- Job: inside a robot hand's forearm, tie the tops of two upright motor beds together and carry the wrist yoke above them.
- Datum: forearm axis, z = 0 on the bed tops, beds at +X and −X.
- Beds: 2.9 mm screws at (±11.5, ±20); 2 mm pegs, 1.5 mm high, at (±15.8, ±12).
- Yoke: a 32.2 mm socket from z = 37.6 to its floor at 47.6. One radial 2.9 mm screw at z = 42.1, −162° from +X.
- Shell: a radial 2.9 mm screw on each side, along ±Y at z = 44.4. Free radius inside it: 40 mm at z = 10, 26.9 mm at z = 33.
- Two cord sheaths, with end caps for 3 mm holes, rise at radius 15.5 mm, at 21.6° and 74.4°. Twenty-three more pass up the middle with slack. At z = 0 all of them still stand outside the beds, at x = ±28 to ±32, and they turn in above that.
- Load: 0.8 N m of bending at z = 0, from hand and payload.
- 20 a year.

The yoke needs a round seat, the beds a flat one, and the sheaths an open middle. So I use a deck, two legs and a collar, printed in one piece of PA12 and used as printed, but for easing the collar where it binds. The radial screws form their own threads in 2.3 mm pilots.

The deck is 2.5 mm thick. Its 26 × 31 mm window only saves weight: the sheaths pass outside the deck and turn in above it, between the legs. The collar is 32 mm outside, which leaves 0.1 mm all round in the socket, and its end carries the yoke's floor. Printed PA12 can be 0.2 mm out or more, so a collar that binds is eased with abrasive paper until it slides in. Its wall is only 2 mm, so three 6 mm bosses reach inward to give the radial screws about 6 mm of thread.

The legs are 15 mm wide and 3 mm thick, each with a 22 × 6 mm slot. The way of the sheath at 74.4° also cuts into the +Y leg from inside, beside its slot, and comes out through the leg just above the slot. It leaves 1.8 mm of that strip whole. Even if it went right through beside the slot, the two legs would have about 1,400 mm⁴ across the slots, with the outer edge 8.3 mm from the centroid, so 0.8 N m gives at most 800 × 8.3 / 1,400 = 4.7 MPa, which is low for nylon.

The two outer sheaths lie in 3 mm grooves, open to the collar's outside, with material added behind them.

The model, in build123d:

```python
"""Neck frame. Ties the beds together and carries the yoke on two legs. Here z = 0 lies 128.4 mm below the bed tops."""

from build123d import *

LARGE_PILOT = 2.3
LARGE_CLEAR = 3.2
LARGE_BOSS = 6.4
LARGE_CAP_HOLE = 3
BEND_CAM_R = 6.9
BEND_CAM_Y = 13.9
FRAME_TURN = 42
POCKET_Z = 172.8
BOSS_ANGLE = -120
BOSS_Z = 170.5
DECK_Z = (176, 179.5)
COLLAR_R = 16
COLLAR_BORE = 14
COLLAR_BOSS = 9.8
COLLAR_LOW = 164
LEG_W = 15
LEG_T = 3
LEG_SLOT = (22, 6)
TOP_PEG = (15.8, 12)
PEG_HOLE = 2.4
BED_X, BED_Y, ROWS = (14.5, 17), 23.3, (36.5, 74.5, 112.5)
RIB_Z = (11.4, 15.9)
BED_TOP, BED_SCREW, DECK_T = ROWS[-1] + RIB_Z[1], (11.5, 20), 2.5
LOW = (Align.CENTER, Align.CENTER, Align.MIN)
CUT = Mode.SUBTRACT
FAR = 60


def point(frame, *xyz):
    return (frame * Pos(*xyz)).position


def facing(at, direction):
    """A place whose Z axis points along direction."""
    return Location(Plane(at, z_dir=direction))


def block(x, y, z, mode=Mode.ADD):
    """A box between the given limits."""
    with Locations((sum(x) / 2, sum(y) / 2, sum(z) / 2)):
        Box(abs(x[1] - x[0]), abs(y[1] - y[0]), abs(z[1] - z[0]), mode=mode)


def boss(start, end, diameter, mode=Mode.ADD):
    along = Vector(end) - Vector(start)
    with Locations(facing(start, along)):
        Cylinder(diameter / 2, along.length, align=LOW, mode=mode)


def hole(start, end, diameter):
    boss(start, end, diameter, CUT)


FRAME = Rot(0, 0, FRAME_TURN)
BOSS = Rot(0, 0, BOSS_ANGLE) * Pos(0, 0, BOSS_Z)


def four_ways(x, y):
    return [(sx * x, sy * y) for sx in (-1, 1) for sy in (-1, 1)]


deck, hand = BED_TOP + DECK_T, FRAME.inverse()
radial = [(hand * BOSS, 1), *[(Pos(0, 0, POCKET_Z) * Rot(0, 0, 90), side) for side in (-1, 1)]]
ways = [point(hand, side * BEND_CAM_R, BEND_CAM_Y, COLLAR_LOW) for side in (-1, 1)]
with BuildPart() as part:
    with BuildSketch(Plane.XZ):
        Polygon((BED_Y - LEG_T, deck), (BED_Y, deck), (COLLAR_R, COLLAR_LOW), (COLLAR_R, DECK_Z[0] - 0.5), (COLLAR_R - 0.5, DECK_Z[0]),
                (COLLAR_BORE, DECK_Z[0]), (COLLAR_BORE, COLLAR_LOW + 2), (COLLAR_R - LEG_T, COLLAR_LOW), align=None)
    revolve(axis=Axis.Z)
    for side in (-1, 1):
        block((side * LEG_W / 2, side * FAR), (-FAR, FAR), (0, COLLAR_LOW - 0.5), CUT)
    with BuildSketch(Plane.XZ):
        with Locations((0, (deck + COLLAR_LOW) / 2)):
            SlotOverall(*LEG_SLOT, rotation=90)
    extrude(amount=FAR, both=True, mode=CUT)
    with BuildSketch(Plane.XY.offset(COLLAR_LOW)):
        with Locations(*[(at.X, at.Y) for at in ways]):
            Circle(LARGE_CAP_HOLE / 2 + 1.4)
        Circle(COLLAR_R - 1, mode=Mode.INTERSECT)
    extrude(amount=DECK_Z[0] - COLLAR_LOW)
    for place, side in radial:
        boss(point(place, side * COLLAR_BOSS, 0, 0), point(place, side * (COLLAR_R - 1), 0, 0), LARGE_BOSS - 0.4)
    with BuildSketch(Plane.XY.offset(BED_TOP)):
        RectangleRounded(2 * BED_X[1] + 2, 2 * BED_Y + 1, 3)
        RectangleRounded(26, 31, 5, mode=CUT)
        with Locations(*four_ways(*BED_SCREW)):
            Circle(LARGE_CLEAR / 2, mode=CUT)
        with Locations(*four_ways(*TOP_PEG)):
            Circle(PEG_HOLE / 2, mode=CUT)
    extrude(amount=DECK_T)
    for place, side in radial:
        hole(place.position, point(place, side * FAR, 0, 0), LARGE_PILOT)
    for at in ways:
        hole((at.X, at.Y, deck + 7), (at.X, at.Y, DECK_Z[0]), LARGE_CAP_HOLE)

result = part.part
```
